This part is the floor of a small reflow oven's hot chamber, and it carries the drawer. x is from the middle plane, y back from the case front, z up from the bench.
- Seats: six M3 stand-offs at x = ±141, y = 52, 117 and 182, tops at z = 16. The chamber's side feet sit on top.
- Two drawer slides, 17 mm high, lie against x = ±94, with M3 holes at z = 26, y = 41, 116 and 191. Drawer and boards weigh 1.4 kg and run out 180 mm.
- Cooling air rises through a 104 x 60 mm duct centred on y = 64. Shade the bench from heaters overhead.
- The shut door's hot face is at y = 19: leave 0.5 mm, without rubbing. Between x = ±92, close the mouth's lower edge down to within 0.5 mm of the case floor, whose top is at z = 13; further out, strips of insulation under the feet close it.
- Stay under the drawer's runners, at z = 35.5 and, from x = ±104 to ±119, at z = 18. Stay ahead of the rear wall at y = 216.
- Ahead of y = 45, side walls at x = ±122 reach down past the seats. Screw tips rise to z = 16.6 at x = ±140, y = 35.
- Air to 240 °C, with flux. 3,000 a year.

One folded sheet has to hold two slides, admit air and close the lower edge of the mouth. I make it a hat: two upright walls 188 mm apart over their outsides take the slides, a deck joins them, and feet run out to the stand-offs. The walls thus carry the drawer's 1.4 x 9.81 = 14 N without separate brackets.

Stainless 304, 0.8 mm thick, stands the heat and flux. At 3,000 a year it is turret-punched and folded, without a die of its own.

The deck's top is at z = 31, 4.5 mm below the runners. Five louvres, 96 mm long, hang 5 mm under it within the duct's outline and open to the rear. Plain slots would let the heaters shine straight down; the louvres catch most of that.

The front edge turns down at y = 19.5, which leaves the 0.5 mm to the door. Beyond x = 121.5 the feet start only at y = 46, because the side walls and the screw tips need that corner. The 3.7 mm holes leave play round the M3 screws.

CAD program (OpenSCAD, mm):

```openscad
// Liner floor. A hat whose walls carry the slides. Its louvres let air in and shade the bench from the heaters.

$fn = 96;
eps = 0.001;

SIDES = [-1, 1];
STEEL = 1;
STAINLESS = 0.8;
BEND = 2 * STEEL;  // setback of the folds at the front corners; this sheet's own outer bend radius is 1.6
CLEAR = 3.4;  // M3
STUD_HOLE = 3.7;  // M3
WIDTH = 310;
HALF = WIDTH / 2;
FOOT_H = 12;
FLOOR_Z = FOOT_H + STEEL;
INTAKE_Y = 64;
CHAMBER_HALF = 122;
WALL_X = CHAMBER_HALF + STAINLESS;
MOUTH_Y = 19.5;
HOOD_T = 0.5;
CHAMBER_Y = 216.5;
SKIRT_Z = FLOOR_Z + HOOD_T;
// the liner stands off the base, on six stand-offs with strips of insulation round them; the top of its deck
STANDOFF = 3;
DECK_Z = 31;
LINER_Z = FLOOR_Z + STANDOFF + STAINLESS;
// how far the front fold's section runs back into the deck; the feet's outer edge, and their front edge beside the side walls
LAP = 12;
WALL_FOOT_X = 146;
WALL_FOOT_Y = 46;
LINER_SCREW_X = 141;
LINER_SCREW_Y = [52, 117, 182];
LOUVRE_L = 96;
LOUVRE_W = 8;
LOUVRE_H = 5;
LOUVRE_PITCH = 11;
LOUVRES = 5;
LOUVRE_ROWS = [for (k = [0 : LOUVRES - 1]) (k - (LOUVRES - 1) / 2) * LOUVRE_PITCH];
SLIDE_X = 94;
SLIDE_Y = 21;
SLIDE_Z = 26;
FIXED_HOLES = [20, 95, 170];

rear = CHAMBER_Y - 2 * HOOD_T;
half = [[WALL_FOOT_X, LINER_Z], [SLIDE_X, LINER_Z], [SLIDE_X, DECK_Z]];
hat = concat(half, [for (i = [len(half) - 1 : -1 : 0]) [-half[i].x, half[i].y]]);

// Unit normal to the left of the way from a to b.
function left(a, b) = let (w = (b - a) / norm(b - a)) [-w.y, w.x];

// One face of a folded sheet, at a distance d to the left of the corners; the bends are square.
function face(corners, t, d) =
    let (n = len(corners) - 1)
    concat(
        [corners[0] + d * left(corners[0], corners[1])],
        [for (k = [1 : n - 1])
            let (
                a = left(corners[k - 1], corners[k]),
                b = left(corners[k], corners[k + 1]),
                turn = cross(a, b) > 0 ? 1 : -1,
                centre = corners[k] + (a + b) * (turn > 0 ? 2 * t : -t),
                r = turn > 0 ? 2 * t - d : t + d
            )
            for (i = [0 : $fn / 4])
                let (angle = i * 360 / $fn)
                centre - turn * r * (a * cos(angle) + b * sin(angle))],
        [corners[n] + d * left(corners[n - 1], corners[n])]
    );

// Section of a sheet that runs along the corners and lies to their left.
module folded(corners, t) {
    other = face(corners, t, t);
    polygon(concat(face(corners, t, 0), [for (i = [len(other) - 1 : -1 : 0]) other[i]]));
}

// The room under one louvre's outer face: it stands out downward and opens to the rear.
// Its top rises by eps, and its mouth reaches out by the given length.
module louvre_form(mouth = 0) {
    intersection() {
        rotate([90, 0, 90])
            linear_extrude(LOUVRE_L + 1, center = true)
                polygon([
                    [-LOUVRE_W / 2 - eps * LOUVRE_W / LOUVRE_H, eps],
                    [LOUVRE_W / 2 + mouth, eps],
                    [LOUVRE_W / 2 + mouth, -LOUVRE_H - mouth * LOUVRE_H / LOUVRE_W]
                ]);
        rotate([90, 0, 0])
            linear_extrude(2 * LOUVRE_W, center = true)
                polygon([
                    [LOUVRE_L / 2 + eps, eps],
                    [-LOUVRE_L / 2 - eps, eps],
                    [LOUVRE_H - LOUVRE_L / 2 + eps, -LOUVRE_H - eps],
                    [LOUVRE_L / 2 - LOUVRE_H - eps, -LOUVRE_H - eps]
                ]);
    }
}

difference() {
    union() {
        translate([0, rear, 0])
            rotate([90, 0, 0])
                linear_extrude(rear - MOUTH_Y - BEND)
                    folded(hat, STAINLESS);
        rotate([90, 0, 90])
            linear_extrude(2 * (SLIDE_X - BEND), center = true)
                folded([[MOUTH_Y + LAP, DECK_Z], [MOUTH_Y, DECK_Z], [MOUTH_Y, SKIRT_Z]], STAINLESS);
        for (row = LOUVRE_ROWS)
            translate([0, INTAKE_Y + row, DECK_Z - STAINLESS])
                louvre_form();
    }

    // room for the chamber's side walls and the screw tips beside them; holes for the stand-offs' screws
    translate([0, 0, LINER_Z - STAINLESS - eps])
        linear_extrude(STAINLESS + 2 * eps) {
            for (s = [0, 1])
                mirror([s, 0])
                    translate([CHAMBER_HALF - HOOD_T, 0])
                        square([HALF - WALL_X, WALL_FOOT_Y]);
            for (s = SIDES, y = LINER_SCREW_Y)
                translate([s * LINER_SCREW_X, y])
                    circle(d = STUD_HOLE);
        }

    for (row = LOUVRE_ROWS)
        translate([0, INTAKE_Y + row, DECK_Z])
            louvre_form(mouth = eps);

    for (s = SIDES, y = FIXED_HOLES)
        translate([s * (SLIDE_X - STAINLESS / 2), SLIDE_Y + y, SLIDE_Z])
            rotate([90, 0, 90])
                cylinder(d = CLEAR, h = STAINLESS + 2 * eps, center = true);
}
```
